- Turns one drive wheel of a 54 kg combat robot, by ANSI 35 chain (pitch 9.525 mm, inner width 4.78 mm, link plates 8.6 mm high).
- The driving sprocket has 27 teeth, and the wheel must turn at half its speed.
- Datum: the flange face of the wheel's hub. The chain's middle plane lies 2.15 mm in front of it.
- Hub: spigot of 51.95 mm diameter, 8 mm long; flange of 88 mm diameter with four M8 bolts on a 72 mm circle.
- The floor is 100 mm below the axis.
- Torque: 21.8 N m at most, both ways, with shocks.
- Dust and metal chips; the chain may run slightly out of line.
- Every gram counts against a class limit.
- Two a year.

Half speed from 27 teeth means 54 teeth. That makes the sprocket 169 mm across, 15 mm clear of the floor. Its pitch radius is 81.9 mm, so the chain pulls with 21.8 / 0.0819 = 266 N. Such a light load on so many teeth suits 7075 aluminium at a third of steel's weight.

The teeth are 4.3 mm thick, to run inside links of 4.78 mm. Both sides taper by 1.2 mm over the outer 4.6 mm, to lead a misaligned chain on. The plate inside is 5 mm, too thick to pass between the links, so it stops at 150 mm diameter, 2.6 mm short of the link plates.

The 52 mm bore centres on the spigot, and four 8.4 mm holes take the bolts. Four 20 mm holes between them save weight. The disc is laser-cut, then held by its bolt holes while bore, tapers and teeth are milled, so they share one centre.

The model, in build123d:

```python
"""Wheel sprocket."""

import math
from build123d import *

LINK = 9.525
BUSH_D = 5.08
SEAT_R = 2.63
SPROCKET_T = 4.3
TAPER_T, TAPER_H = 1.2, 4.6  # both sides of each tooth lead the chain on
WHEEL_RUN = (54, 27, 32, 10, 14)


def tip_diameter(teeth):
    return round(LINK * (0.6 + 1 / math.tan(math.pi / teeth)) - 0.2, 1)


def toothed_rim(teeth, top):
    """The corners (diameter, z) of a sprocket's tapered rim, upward."""
    tip, low = tip_diameter(teeth), top - SPROCKET_T
    return (tip - 2 * TAPER_H, low), (tip, low + TAPER_T), (tip, top - TAPER_T), (tip - 2 * TAPER_H, top)


SPIGOT_D = 52
WHEEL_PCD = 72
WHEEL_PLATE_T = 5
WHEEL_PLATE_D = 150


def polar(r, degrees):
    return r * math.cos(math.radians(degrees)), r * math.sin(math.radians(degrees))


def circle_of(pcd, start, count=4):
    return [polar(pcd / 2, start + 360 / count * k) for k in range(count)]


def outline(corners):
    """A face through corners (x, y), or (x, y, radius) where they are rounded."""
    with BuildSketch(mode=Mode.PRIVATE) as face:
        Polygon(*[c[:2] for c in corners], align=None)
        for x, y, *radius in corners:
            if radius:
                fillet(face.vertices().sort_by_distance((x, y, 0))[0], radius[0])
    return face.sketch


def half_section(profile):
    """(radius, z) round a turned piece whose corners are (diameter, z), or (diameter, z, chamfer)."""
    points, out = [Vector(c[0] / 2, c[1]) for c in profile], []
    for k, corner in enumerate(profile):
        if len(corner) > 2:
            out += [points[k] + (points[j % len(points)] - points[k]).normalized() * corner[2] for j in (k - 1, k + 1)]
        else:
            out.append(points[k])
    return [(p.X, p.Y) for p in out]


def lathe_face(profile):
    return Plane.XZ * outline(half_section(profile))


def pitch_radius(teeth):
    return LINK / 2 / math.sin(math.pi / teeth)


def sprocket_face(teeth):
    """ISO 606 teeth for the ANSI 35 chain, midway between the least and the greatest gap, with a seat on +x."""
    step, tip, seat = 360 / teeth, tip_diameter(teeth) / 2, Vector(pitch_radius(teeth), 0)
    seating, flank = 130 - 90 / teeth, BUSH_D * (0.06 * (teeth + 2) + 0.004 * (teeth ** 2 + 180))
    foot, centre = (seat + Vector(polar(r, 180 - seating / 2)) for r in (SEAT_R, SEAT_R + flank))
    apart = math.acos((tip ** 2 + centre.length ** 2 - flank ** 2) / (2 * tip * centre.length))
    top = Vector(polar(tip, math.degrees(math.atan2(centre.Y, centre.X) - apart)))
    middle = centre + ((foot + top) / 2 - centre).normalized() * flank
    flip = lambda p: Vector(p.X, -p.Y)
    edges = [Edge.make_three_point_arc(flip(top), flip(middle), flip(foot)), Edge.make_three_point_arc(flip(foot), (seat.X - SEAT_R, 0), foot),
             Edge.make_three_point_arc(foot, middle, top), Edge.make_three_point_arc(top, polar(tip, step / 2), flip(top).rotate(Axis.Z, step))]
    return Face(Wire([edge.rotate(Axis.Z, k * step) for k in range(teeth) for edge in edges]))


def tooth_gaps(face, z):
    """What is cut from a blank to leave that toothed face, at height z."""
    return Pos(0, 0, z) * (Face(Wire.make_circle(face.bounding_box().max.X + 10)) - face)


with BuildPart() as sprocket:
    revolve(lathe_face(((SPIGOT_D, 0), *toothed_rim(WHEEL_RUN[0], SPROCKET_T), (WHEEL_PLATE_D, SPROCKET_T), (WHEEL_PLATE_D, WHEEL_PLATE_T), (SPIGOT_D, WHEEL_PLATE_T))), Axis.Z)
    extrude(tooth_gaps(sprocket_face(WHEEL_RUN[0]), 0), SPROCKET_T, dir=(0, 0, 1), mode=Mode.SUBTRACT)
    with Locations(*circle_of(WHEEL_PCD, 0)):
        Hole(8.4 / 2)
    with Locations(*circle_of(116, 45)):
        Hole(20 / 2)

result = sprocket.part
```
